This barrier keeps an engine fire out of the electronics and fuel bay of a cargo drone. It lies on the front face of an aluminium frame; the engine is behind that frame. Positions are (sideways from the middle, height above ground) in mm.

- Withstands a 1,100 °C flame for 15 minutes.
- The body's outer skin, 3 thick, passes through (0, 1613), (±479, 1390), (±563, 1063), (±830, 845), (±683, 673) and (0, 511).
- The frame has M5 threads at (±100, 590), (±300, 640), (±640, 850), (±270, 1060), (±440, 1180), (±100, 1410) and (±300, 1500).
- Passing through: a 296 mm coupling at (0, 1060), hollow 40 mm square aluminium rails at (±300, 920), and cable ways of 56 × 166 at (±452, 1020).
- Ending on the frame, all of aluminium: 40 mm tubes at (±465, 1320) and (±590, 640), 30 mm tubes sloping in steeply at (±474, 1273) and gently at (±400, 600), four 24 mm cover tabs at the rim, and a 110 mm high plate at (-648, 715).
- Along the belly, out to about ±620, the rim lies in a polyurethane bead good for 120 °C. Remaining gaps are packed with fire sealant.
- Carries no structural load. Two a year.

The flame rules out aluminium, which melts near 600 °C. Stainless 304 melts near 1,400 °C. The frame behind carries all loads, so the sheet only has to stay whole and flat between its screws, and 0.5 mm is enough to handle and keeps it light.

One laser-cut blank does the job without folds or tooling. Its rim stops 3 mm inside the skin, so the hot sheet doesn't touch the laminate.

The coupling gets a 300 mm hole, 2 mm clear all round. Straight tubes have 9 mm of room for their weld beads. The steep pair of braces gets slots, because a slanted tube cuts the sheet in a long oval; the gentle pair fits round holes. At each upper tube the hole runs into the slot and 0.6 mm out through the rim, which would leave a loose tongue on a neck 4 mm wide. A notch out through the rim, from height 1,261 to 1,339, takes each tongue away and is packed with sealant. The rim is notched round the tabs, and a pocket on one side clears the plate.

Fourteen 5.5 mm holes match the frame's threads.

On its own, the barrier doesn't last the 15 minutes. The frame is on the flame's side: once it melts, the screws lose their threads and the tubes' openings, up to 64 mm wide, lie bare. The hollow rails lead flame through as well. So the frame's designer is asked to cover its engine side with 25 mm of ceramic-fibre blanket in stainless foil (12 mm at the leg hinges, where no more fits), laid across the frame's windows too, wrapped round the hinges' aluminium lugs wherever the leg leaves room, and carried 150 mm along the rails and tubes there. At 0.2 W/mK, 25 mm lets the 6 mm frame reach about 420 °C in 15 minutes: 8 W/m²K into 15.6 kJ/m²K takes it 37% of the way from 20 to 1,100 °C. With the windows' edges bare, some 8 m by 6 mm, it would take up about twice the heat and melt. Even at 420 °C it keeps less than a tenth of its strength: enough to hold this 4 kg sheet, but whether it still carries the drone is for its designer to settle. Each rail's bore gets a 100 mm plug of fire sealant at the sheet. The polyurethane along the belly burns out and leaves a 3 mm slit, so fire sealant goes over it in front, lapping 10 mm onto sheet and skin. Until blanket, plugs and sealant are all in place, the barrier misses its 15 minutes.

The fire resistance still has to be shown by a burner test with the frame, rails, tubes, blanket and sealant in place. The model below is the bare sheet, without the blanket, the rails' plugs and the sealant.

The part in CadQuery (millimetres):

```python
"""Firewall. Notched for the tabs of the centre back, and open round what is welded to the frame behind it."""

import math
import cadquery as cq


def pairwise(line):
    return zip(line, line[1:])


SIDES = (1, -1)                               # left, right
CLEAR = {3: 3.4, 4: 4.5, 5: 5.5, 6: 6.6, 8: 9, 10: 11, 12: 13, 16: 17, 20: 21}          # ISO 273
BOND = 2                                      # bond line under a skin
SKIN = 3
CENTRE_Y = 1790
FIRE_Y = 3500
NOSE_Y = -1002
DRAFT = math.tan(math.radians(3.5))
HULL = [
    (NOSE_Y, 851, 839, 0.6, 2, (4, 850), (5.5, 848.5), (6.4, 847), (7, 845), (6.4, 843), (5.5, 841.5), (4, 840), 2),
    (-1001, 915, 780, 6, 20, (44, 903), (60, 886), (70, 866), (75, 845), (70, 820), (58, 800), (40, 786), 18),
    (-930, 1005, 722, 13, 45, (92, 982), (126, 940), (146, 900), (154, 855), (146, 805), (122, 765), (84, 734), 38),
    (-780, 1152, 654, 25, 75, (150, 1118), (206, 1042), (244, 975), (259, 885), (244, 800), (204, 725), (140, 674), 62),
    (-540, 1312, 582, 36, 102, (205, 1272), (278, 1160), (332, 1070), (352, 925), (336, 805), (278, 695), (192, 610), 86),
    (-250, 1450, 518, 44, 105, (228, 1400), (322, 1255), (402, 1135), (428, 960), (408, 815), (332, 675), (228, 552), 102),
    (40, 1552, 470, 50, 112, (240, 1512), (330, 1330), (445, 1185), (478, 985), (452, 820), (362, 655), (250, 505), 112),
    (330, 1630, 438, 52, 120, (252, 1600), (325, 1380), (468, 1210), (502, 990), (478, 815), (380, 640), (262, 472), 118),
    (750, 1712, 402, 46, 125, (282, 1665), (385, 1390), (498, 1140), (530, 940), (497, 780), (395, 610), (272, 445), 122),
    (1200, 1760, 380, 34, 135, (318, 1690), (450, 1390), (518, 1030), (566, 875), (515, 730), (425, 605), (275, 450), 122),
    (1600, 1778, 370, 24, 145, (348, 1690), (492, 1380), (535, 930), (615, 845), (535, 740), (490, 620), (290, 490), 125),
    (1900, 1780, 368, 22, 150, (362, 1685), (512, 1370), (560, 890), (730, 845), (604, 780), (585, 620), (320, 545), 140),
    (2300, 1768, 378, 20, 160, (375, 1668), (520, 1350), (585, 885), (850, 845), (758, 790), (745, 570), (370, 560), 170),
    (2750, 1738, 415, 20, 175, (390, 1635), (525, 1320), (600, 880), (900, 845), (780, 795), (765, 535), (380, 530), 190),
    (3200, 1672, 472, 20, 200, (412, 1580), (528, 1275), (605, 880), (915, 845), (728, 800), (710, 515), (400, 510), 200),
    (3500, 1615, 508, 21, 230, (432, 1540), (528, 1245), (600, 882), (820, 845), (688, 805), (670, 535), (410, 534), 200),
    (4250, 1440, 640, 19, 280, (456, 1388), (522, 1165), (575, 880), (712, 845), (632, 815), (625, 670), (410, 662), 200),
    (4800, 1305, 758, 16, 340, (474, 1258), (510, 1090), (545, 870), (642, 845), (590, 824), (570, 785), (410, 775), 200),
    (5120, 1222, 822, 13, 400, (480, 1197), (503, 1055), (528, 868), (598, 845), (555, 829), (520, 828), (410, 827), 100),
    (5450, 1150, 822, 11, 410, (480, 1128), (500, 1020), (520, 884), (555, 845), (515, 829), (490, 828), (410, 827), 100),
    (5900, 1058, 822, 11, 410, (476, 1040), (496, 985), (516, 928), (555, 845), (515, 829), (490, 828), (410, 827), 100),
    (6200, 1002, 822, 11, 410, (472, 990), (492, 975), (512, 958), (555, 845), (515, 829), (490, 828), (410, 827), 100),
    (6400, 980, 822, 11, 410, (470, 979), (490, 978), (510, 978), (555, 845), (515, 829), (490, 828), (410, 827), 100),
]
BLEND = [(CENTRE_Y, 0, 0, 0, 0, 0), (1820, 0, 0, 0, 0, 0), (1900, 31, 11, 3, 26, 6), (1990, 97, 26, 9, 70, 18),
         (2080, 188, 33, 19, 114, 31), (2190, 262, 32, 30, 149, 42), (2360, 296, 30, 38, 170, 52), (2650, 245, 22, 28, 142, 39),
         (2950, 121, 9, 7, 78, 17), (3170, 11, 0, 0, 21, 0), (3330, 0, 0, 0, 0, 0), (FIRE_Y, 0, 0, 0, 0, 0)]
FRAME = 6
FIREWALL = 0.5
SLIP = 0.1
WAY = 0.25
WAY_SET = WAY - SLIP                          # each way lies so far off its tube, which is welded where it rests
POWER_Y = 2903                                # rear face
FIRE_FRAME_Y = FIRE_Y + FRAME / 2
BOX = 40
RAIL = (300, 920)
DUCT_WAY = (452, 1020, 56, 166)
SHAFT_Z = 1060
BELL_D = 296                                  # flange of the engine, on the generator
FIRE_TAPS = [(100, 590), (300, 640), (640, 850), (270, 1060), (440, 1180), (100, 1410), (300, 1500)]
TAB, TAB_W, TAB_MITRE = 8, 24, 10             # the two backs lift off for service; their screws go into tabs on the frames, mitred where the skin slopes
TAB_X, TAB_Z, TAB_SUNK = 295, 1060, TAB / 2 + 0.04      # one row beside the crown, and one on each flank
SERVICE_X = -651
SERVICE_Z = 715
SERVICE_H = 110
CHORD_D = 40
BRACE_D = 30
POWER_LOWER = 590 + 615j                      # nodes of the truss as x + z j
FIRE_UPPER, FIRE_LOWER = 465 + 1320j, 590 + 640j
KNEEL_X = 400
KNEEL_Z = 590


def beside(node, toward, far, d=BRACE_D):
    """Where a brace that comes from far lands on a frame, close by a chord."""
    slope = abs(far - node) / (FIRE_FRAME_Y - FRAME - POWER_Y)
    return node + (toward - node) / abs(toward - node) * (CHORD_D / 2 + 4 + d / 2 * math.hypot(1, slope))


def xy(line):
    return [(p.real, p.imag) for p in line]


def fair(corners, passes=3):
    """Cuts the corners of a control polygon until it is a fair curve; both ends stay."""
    for _ in range(passes):
        cuts = [a + (b - a) * f for a, b in pairwise(corners) for f in (0.25, 0.75)]
        corners = [corners[0], *cuts[1:-1], corners[-1]]
    return corners


def between(rows, u):
    """The row at station u, on the fair curves that the table's rows control."""
    rows = [[complex(*v) if isinstance(v, tuple) else v for v in row] for row in rows]
    knots = [rows[0], *([(p + q) / 2 for p, q in zip(a, b)] for a, b in pairwise(rows[1:-1])), rows[-1]]
    k = sum(u > knot[0] for knot in knots[1:-1])
    a, b, c = knots[k], rows[k + 1], knots[k + 1]
    run, bow = b[0] - a[0], a[0] - 2 * b[0] + c[0]
    s = (u - a[0]) / (run + math.sqrt(max(run * run + bow * (u - a[0]), 0)))
    return [p * (1 - s) ** 2 + q * 2 * s * (1 - s) + r * s * s for p, q, r in zip(a, b, c)]


def inset(line_at, u, depth, reach=0):
    """The section at u, depth under the surface that lies to the right of line_at(u); it stays clear for reach each way."""
    def lie(back):
        line, ahead = line_at(u - back), line_at(u - back + 0.1)
        ways = [(b - a) / abs(b - a) for a, b in pairwise(line)]
        inward = [-1j * (a + b) / (1 + (a / b).real) for a, b in zip(ways[:1] + ways, ways + ways[-1:])]
        return [(p, n, ((p - q) / n).real * abs(n) * 10) for p, q, n in zip(line, ahead, inward)]

    backs = [round(4 * depth * k / math.hypot(1, k)) / 4 for *_, k in lie(0)]
    lies = {back: lie(back) for back in set(backs)}
    return [p + n * (depth * math.hypot(1, k) - back * k + reach * abs(k)) for j, back in enumerate(backs) for p, n, k in [lies[back][j]]]


def blend(y):
    return between(BLEND, min(max(y, CENTRE_Y), FIRE_Y))[1:]


def chine_edge(chine, rise, toward):
    """The corners that round the chine; they rise (or fall) by so much, and lean toward a point."""
    r, corner = abs(rise), chine + 1j * rise
    lean = (toward - corner) / abs(toward - corner)
    return [chine, chine + 0.45j * rise - min(0.6, r / 30), corner + 0.55 * r * lean, corner + 1.7 * r * lean + 0.15j * rise]


def back_line(y):
    """From the crown to the chine."""
    _, crown, _, r, deck, shoulder, waist, foot, chine, *_ = between(HULL, y)
    wider, thicker, _, lift, _ = blend(y)
    foot += 1j * lift
    edge = chine_edge(chine + wider, r + thicker, foot)
    flat = min(DRAFT, (crown - shoulder.imag) / shoulder.real)
    return fair([1j * crown, complex(deck, crown - deck * flat), shoulder, waist, foot, *edge[::-1]])


def belly_line(y):
    """From the chine to the keel."""
    _, _, keel, r, *_, chine, tuck, bilge, shelf, garboard = between(HULL, y)
    wider, _, thicker, _, drop = blend(y)
    tuck -= 1j * drop
    flat = min(DRAFT, (shelf.imag - keel) / shelf.real)
    return fair([*chine_edge(chine + wider, -r - thicker, tuck), tuck, bilge, shelf, complex(garboard, keel + garboard * flat), 1j * keel])


def side_line(y):
    return back_line(y) + belly_line(y)[1:]


def both(line):
    """A half section that starts and ends on the middle plane, with its mirror image."""
    inner = line[1:-1]
    return [1j * line[0].imag, *inner, 1j * line[-1].imag, *(-p.conjugate() for p in inner[::-1])]


def skin_section(rear, thickness, gap=BOND):
    """What a frame may fill of the body."""
    return xy(both(inset(side_line, rear - thickness / 2, SKIN + gap, thickness / 2)))


def twins(*points):
    """Places for openings off the middle, on both sides."""
    return cq.Workplane("XY").pushPoints([(s * x, z) for x, z in points for s in SIDES])


def back_tabs():
    """The left tabs of the centre back on this frame, each seated under the middle of one plank of the back."""
    face = FIRE_FRAME_Y - FRAME
    middles = [(a + b) / 2 for a, b in pairwise(back_line(face))]
    planks = [min(range(len(middles)), key=lambda k: abs(middles[k].real - TAB_X)),
              min(range(len(middles)), key=lambda k: abs(middles[k].imag - TAB_Z))]
    y = face - TAB_W / 2
    places = []
    for plank in planks:
        def corner(y, k):
            p = inset(back_line, y, SKIN)[plank + k]
            return cq.Vector(p.real, y, p.imag)

        def middle(y):
            return (corner(y, 0) + corner(y, 1)) * 0.5

        side = corner(y, 1) - corner(y, 0)
        plane = cq.Plane(origin=middle(y), xDir=side, normal=side.cross(middle(y + 10) - middle(y - 10)))
        slope = plane.zDir.y / plane.yDir.y
        mitre = math.copysign(TAB_MITRE, slope) * (abs(math.degrees(slope)) > TAB_MITRE / 2)
        reach = TAB_W / 2 + TAB / 2 * abs(slope - math.tan(math.radians(mitre))) - TAB_W / 2 / plane.yDir.y
        seat = plane.origin + plane.yDir * (TAB_SUNK * slope - reach)
        places.append((seat.x, seat.z))
    return places


brace = beside(FIRE_UPPER, FIRE_LOWER, POWER_LOWER)
x, z = RAIL
duct_x, duct_z, duct_w, duct_h = DUCT_WAY

service = (
    cq.Workplane("XY", origin=(SERVICE_X + FRAME / 2 - 30, SERVICE_Z, 0))
    .rect(80, SERVICE_H + 14)
    .extrude(FIREWALL)
    .edges("|Z")
    .fillet(5)
)

result = (
    cq.Workplane("XY")
    .polyline(skin_section(FIRE_FRAME_Y, FRAME + FIREWALL, BOND + 1))
    .close()
    .extrude(FIREWALL)
    .cut(twins((x, z + WAY_SET)).rect(BOX + 2 * WAY, BOX + 2 * WAY).extrude(FIREWALL))
    .cut(twins((duct_x, duct_z)).slot2D(duct_h, duct_w, 90).extrude(FIREWALL))
    # tubes
    .cut(twins(*xy([FIRE_UPPER, FIRE_LOWER])).circle((CHORD_D + 18) / 2).extrude(FIREWALL))
    .cut(twins(*xy([brace])).slot2D(BRACE_D + 46, BRACE_D + 22, 90).extrude(FIREWALL))
    .cut(twins((KNEEL_X, KNEEL_Z + 10)).circle((BRACE_D + 18) / 2).extrude(FIREWALL))      # backs a rear leg's hinge
    # tabs
    .cut(twins(*back_tabs()).circle(TAB_W).extrude(FIREWALL))
    # beside the upper tubes, where a loose tongue would stand between their openings and the rim
    .cut(twins((500, 1300)).rect(40, 78).extrude(FIREWALL))
    .cut(cq.Workplane("XY").center(0, SHAFT_Z).circle((BELL_D + 4) / 2).extrude(FIREWALL))
    .cut(twins(*FIRE_TAPS).circle(CLEAR[5] / 2).extrude(FIREWALL))
    .cut(service)
)
```
